At the back of a quadcopter body the battery lead, one video antenna and two receiver aerials all leave together. One part should hold them in order and keep them out of the propellers.

It fits on two knurled round posts, 3.5 mm across and 20 mm tall, between a deck and a roof. The posts are 20 mm apart. Take the midpoint between them, on the deck, as datum.

- Battery lead: an XT30 plug, 10.2 x 5.2 mm, must pass through.
- Video antenna: soft-jacketed stem, 3.2 mm across, upright.
- Aerials: two sheaths of 2 mm, spread apart and leaning back.

The roof ends 3.5 mm behind the datum on the centre line. Propeller tips sweep to 16 mm from the centre line, 29 mm behind the datum. The part is fitted before the roof and must not slide up afterwards. Loads are only cable tugs. 300 a year, no moulds.

Slanted tubes, a cross window and upright bores in one small part rule out a simple mould, so this is printed in PA12 powder.

Two sleeves as tall as the posts slip over them with 0.25 mm of play all round. Only the top 3 mm has crush ribs, which stand 0.1 mm into the post. The part therefore slides down freely and needs a firm push just at the end, and then it stays.

A wall joins the sleeves. Its window is 10.7 x 5.7 mm, 0.25 mm clear of the plug on every side, and a 1 mm sill runs on behind to support the lead. Above the window an upright bore takes the antenna stem, and its lower end opens into the window so the cable can pass.

Two tubes, about 11 mm long, lean 22° back and outwards for the aerials. Nylon doesn't stretch, so ribs in these bores do the gripping.

The part in CadQuery (millimetres):

```python
"""Tail piece. Two sleeves that grip the tail standoffs, and a pointed wall that guides the battery lead and holds the antennas. z = 0 is the deck. The datum midway between the posts is at x = 0, y = 78, and y runs to the rear."""

import cadquery as cq

STANDOFF_D = 3.5
STANDOFF_L = 20
PLAY = 0.25                         # between a printed face and what it passes or holds
CORNER = 1                          # rear corners of the sill
GRIP, GRIP_RIB_R = 0.15, 0.6
LEAD_IN, LEAD_LAND = 0.5, 0.05      # a cone slopes the ribs' ends: its radius narrows by the first over twice that depth, and the second is the ribs' height at the mouth
TAIL_POST = (10, 78)
SLEEVE_R = 2.9
SLEEVE_GRIP, SLEEVE_RIB_L = 0.1, 3  # low, short ribs at the top of each sleeve: it slides down its standoff, and thumbs press it home
TAIL_H = STANDOFF_L
TAIL_WALL = [(0, 81, 5), (9, 77.5, 0), (11, 80, 0), (7.5, 84.5, 1.5)]
XT30, PLUG_Z = (10.2, 5.2), 8       # a window passes the battery lead with its XT30 plug
SILL_END, SILL_T = 88, 1            # the window's floor runs on under the lead
COAX_Y, COAX_BOSS, COAX_D = 83.8, 5.4, 3.2      # holder for the stem of the video antenna, open to the window
AERIAL_AT, AERIAL_LEAN = (3.2, 81.9, 10.4), (-22, 22)   # tubes for the receiver's aerials: foot in the window, lean back and outward
AERIAL_L, AERIAL_D = 11.8, 4.2
AERIAL_TUBE = 2                     # the aerials' sheaths


def pair(*stations):
    """Each station on the -x side and on the +x side."""
    return [(way * x, y) for x, y in stations for way in (-1, 1)]


def both(half):
    """A whole outline from its +x half."""
    return half + [(-x, y, r) for x, y, r in reversed(half) if x]


def rounded(corners, height):
    """A straight-sided block from z = 0 with a radius at each corner (x, y, radius)."""
    block = cq.Workplane("XY").polyline([corner[:2] for corner in corners]).close().extrude(height)
    for x, y, radius in corners:
        if radius:
            block = block.edges(cq.selectors.NearestToPointSelector((x, y, height / 2))).fillet(radius)
    return block


def ribbed_bore(d, length, grip=GRIP):
    """The room of a bore along z that grips a rod of diameter d by three crush ribs, with a lead-in at each end"""
    ribs = (
        cq.Workplane("XY")
        .polarArray(d / 2 - grip + GRIP_RIB_R, 90, 360, 3)
        .circle(GRIP_RIB_R)
        .extrude(length)
    )
    room = cq.Workplane("XY").circle(d / 2 + PLAY).extrude(length).cut(ribs)
    mouth = d / 2 + PLAY - LEAD_LAND
    for z, way in ((0, 1), (length, -1)):
        cone = cq.Solid.makeCone(mouth, mouth - LEAD_IN, 2 * LEAD_IN, cq.Vector(0, 0, z), cq.Vector(0, 0, way))
        room = room.union(cq.Workplane(obj=cone))
    return room


wide, high = (size + 2 * PLAY for size in XT30)
aerials = [
    cq.Location((way * AERIAL_AT[0], *AERIAL_AT[1:]))
    * cq.Location((0, 0, 0), (1, 0, 0), AERIAL_LEAN[0])
    * cq.Location((0, 0, 0), (0, 1, 0), way * AERIAL_LEAN[1])
    for way in (-1, 1)
]
sleeve_bore, aerial_bore = ribbed_bore(STANDOFF_D, SLEEVE_RIB_L, SLEEVE_GRIP), ribbed_bore(AERIAL_TUBE, AERIAL_L)
coax_bore = ribbed_bore(COAX_D, TAIL_H - PLUG_Z)

sleeves = cq.Workplane("XY").pushPoints(pair(TAIL_POST)).circle(SLEEVE_R).extrude(TAIL_H)
coax_boss = cq.Workplane("XY").center(0, COAX_Y).circle(COAX_BOSS / 2).extrude(TAIL_H)
piece = rounded(both(TAIL_WALL), TAIL_H).union(sleeves).union(coax_boss)

aerial_tube = cq.Workplane("XY").circle(AERIAL_D / 2).extrude(AERIAL_L)
for aerial in aerials:
    piece = piece.union(cq.Workplane(obj=aerial_tube.val().moved(aerial)))
for aerial in aerials:
    piece = piece.cut(cq.Workplane(obj=aerial_bore.val().moved(aerial)))

window = (
    cq.Workplane("XZ", origin=(0, COAX_Y, PLUG_Z))
    .rect(wide, high)
    .extrude(COAX_Y - TAIL_POST[1], both=True)
)
sill = rounded(both([(wide / 2, COAX_Y, 0), (wide / 2, SILL_END, CORNER)]), SILL_T)
piece = (
    piece.cut(window)
    .union(sill.translate((0, 0, PLUG_Z - high / 2 - SILL_T)))
    .cut(coax_bore.translate((0, COAX_Y, PLUG_Z)))
)

standoffs = (
    cq.Workplane("XY")
    .pushPoints(pair(TAIL_POST))
    .circle(STANDOFF_D / 2 + PLAY)
    .extrude(TAIL_H - SLEEVE_RIB_L)
)
piece = piece.cut(standoffs)
for x, y in pair(TAIL_POST):
    piece = piece.cut(sleeve_bore.translate((x, y, TAIL_H - SLEEVE_RIB_L)))

result = piece
```
